In a starter freewheel, a small spring-loaded piece keeps each roller in its wedge. Distances run from the roller's surface at rest, along the guide.
- Guide: 4 mm H7, from 2.5 to 11.9 mm, ending in a drill point.
- Spring: 2.7 mm outside, 14 mm free, 0.74 N/mm, solid at 6.3 mm. Its far end rests in the drill point at 12.3 mm. The roller needs 1 to 4 N throughout.
- Roller: hardened, 13 mm across. It pushes the piece back by up to 2.3 mm and moves 1.1 mm sideways as it does so. Under load it can also run 0.6 mm ahead, and the piece must follow.
- It works in engine oil at up to 120 °C.
- Three go in each clutch, so 90,000 a year.

A solid pin long enough to be guided would leave the spring no room: behind 8.5 mm of pin only 3.8 mm remain, and the spring is solid at 6.3 mm. So the plunger is a cup with the spring inside.

Its floor is 1 mm thick, which gives the spring 11.3 mm at rest and 2.0 N. Pushed right back, it is 9.1 mm long and gives 3.6 N.

The cup is 3.9 mm across, for 0.1 mm of play in the guide, and 8.5 mm long. At rest 6 mm of it is guided; pushed back, its end still clears the guide's end by over 1 mm. The hollow is 2.9 mm wide and leaves a 0.5 mm wall.

At 90,000 a year it is cold extruded from C10C wire. The hollow is 2.6 punch diameters deep, within reach of the punch. The closed end is domed by 0.3 mm, which keeps the contact near the axis as the roller shifts. Case hardening resists its rubbing, and the outside is ground.

CAD program (OpenSCAD, mm):

```openscad
// Plunger.

$fn = 96;

GUIDE_D = 4;
PLUNGER_D = GUIDE_D - 0.1;
PLUNGER_BORE = 2.9;
PLUNGER_L = 8.5;
PLUNGER_FLOOR = 1;
PLUNGER_DOME = 0.3;

radius = PLUNGER_D / 2;
dome_radius = (radius^2 + PLUNGER_DOME^2) / (2 * PLUNGER_DOME);
dome_angle = asin(radius / dome_radius);
dome_steps = 16;

module plunger() {
    rotate_extrude()
        polygon(concat(
            [for (i = [0 : dome_steps - 1])
                let (a = dome_angle * i / dome_steps)
                [dome_radius * sin(a), dome_radius * (1 - cos(a))]],
            [
                [radius, PLUNGER_DOME],
                [radius, PLUNGER_L],
                [PLUNGER_BORE / 2, PLUNGER_L],
                [PLUNGER_BORE / 2, PLUNGER_FLOOR],
                [0, PLUNGER_FLOOR]
            ]
        ));
}

plunger();
```
